When an oven door is latched, a hooked lever on the door catches a pin on the cabinet's side. The keeper holds that pin. Heights are from the pin's axis, distances from the cabinet's side face.

- Pin: 6 mm in diameter with a 5 mm spigot, square to the side face. It is held at its outer end only, 13.5 mm off the face, so that the hook can pass behind the holder.
- Lever: 4 mm thick, 7.3 to 11.4 mm off the face. Its hook enters from the front and sweeps from 19 mm below to 30 mm above.
- Cabinet: two tapped M6 holes, 48.5 mm above and below, used with washers 15.9 mm across.
- The pin must be adjustable by at least 2.5 mm forward and back, to set how hard the door's seal is squeezed.
- Load on the pin: 64 N forward from the door's springs, and 70 × 52 / 37 = 98 N down from a hand on the lever.
- Dry laboratory air; 400 a year.

The hook has to pass behind whatever carries the pin, so the keeper is a bridge. It is folded from 2.5 mm steel S235, which bends at an inside radius of one thickness. The pin is welded into a 5.4 mm hole in the middle, and both are powder-coated together.

Inside, the bridge is 13.5 mm high, where the pin's root has to be, and 71 mm long. That is 35.5 mm above and below the pin, and the hook needs 30.

The feet carry slots 12 mm long and 7 mm wide, running forward and back. An M6 bolt can shift 3 mm each way in them. At 97 mm apart, the washers just clear the bends at the feet.

The bridge's top is narrowest beside the pin's hole, where 16.6 mm of the 22 mm width is left. The hand's 98 N act 5.4 mm below the middle of the sheet: 98 × 5.4 / (16.6 × 2.5² / 6) = 31 MPa.

CAD program (OpenSCAD, mm):

```openscad
/* Keeper, lying on its back: z = 0 is the cabinet's side face, y points up the cabinet, and the pin's axis is at x = y = 0. */

$fn = 96;

CLEAR_6 = 7;
WELD_GAP = 0.2;
HAT_T = 2.5;
HAT_W = 22;
HAT_H = 16;
KEEPER = [76, 115, 97, 5];  // hat, length, pitch, spigot

eps = 0.01;

function unit(v) = v / norm(v);
function left(v) = [-v.y, v.x];

// The line through the points with its bends, moved to the left by lift.
function bent(t, line, lift) =
    let (
        n = len(line) - 1,
        ways = [for (i = [0 : n - 1]) unit(line[i + 1] - line[i])]
    ) [
        line[0] + lift * left(ways[0]),
        for (i = [1 : n - 1])
            let (
                a = ways[i - 1],
                b = ways[i],
                turn = atan2(cross(a, b), a * b),
                r = turn > 0 ? 2 * t : t,
                setback = r * tan(abs(turn) / 2),
                centre = line[i] - a * setback + sign(turn) * r * left(a),
                steps = ceil($fn * abs(turn) / 360)
            )
            for (k = [0 : steps])
                let (way = atan2(a.y, a.x) + turn * k / steps)
                centre - (sign(turn) * r - lift) * [-sin(way), cos(way)],
        line[n] + lift * left(ways[n - 1])
    ];

// Section of a sheet that lies left of the line through the points; inside radii are t.
module fold(t, points) {
    near = bent(t, points, 0);
    far = bent(t, points, t);
    polygon(concat(near, [for (i = [len(far) - 1 : -1 : 0]) far[i]]));
}

module slot(length, width) {
    hull()
        for (x = [-1, 1])
            translate([x * (length - width) / 2, 0])
                circle(d = width);
}

// A bridge with slotted feet; its pin is plug-welded and ground flush.
module make_hat(hat, length, pitch, spigot) {
    difference() {
        intersection() {
            rotate([90, 0, 90])
                linear_extrude(HAT_W, center = true)
                    fold(HAT_T, [[length / 2, HAT_T], [hat / 2, HAT_T], [hat / 2, HAT_H],
                                 [-hat / 2, HAT_H], [-hat / 2, HAT_T], [-length / 2, HAT_T]]);

            // rounded corners of the feet
            translate([0, 0, -eps])
                linear_extrude(HAT_H + 2 * eps)
                    offset(r = 2) offset(delta = -2)
                        square([HAT_W, length], center = true);
        }

        translate([0, 0, -eps])
            linear_extrude(HAT_H + 2 * eps) {
                for (y = [-1, 1])
                    translate([0, y * pitch / 2])
                        slot(CLEAR_6 + 5, CLEAR_6);
                circle(spigot / 2 + WELD_GAP);
            }
    }
}

make_hat(KEEPER[0], KEEPER[1], KEEPER[2], KEEPER[3]);
```
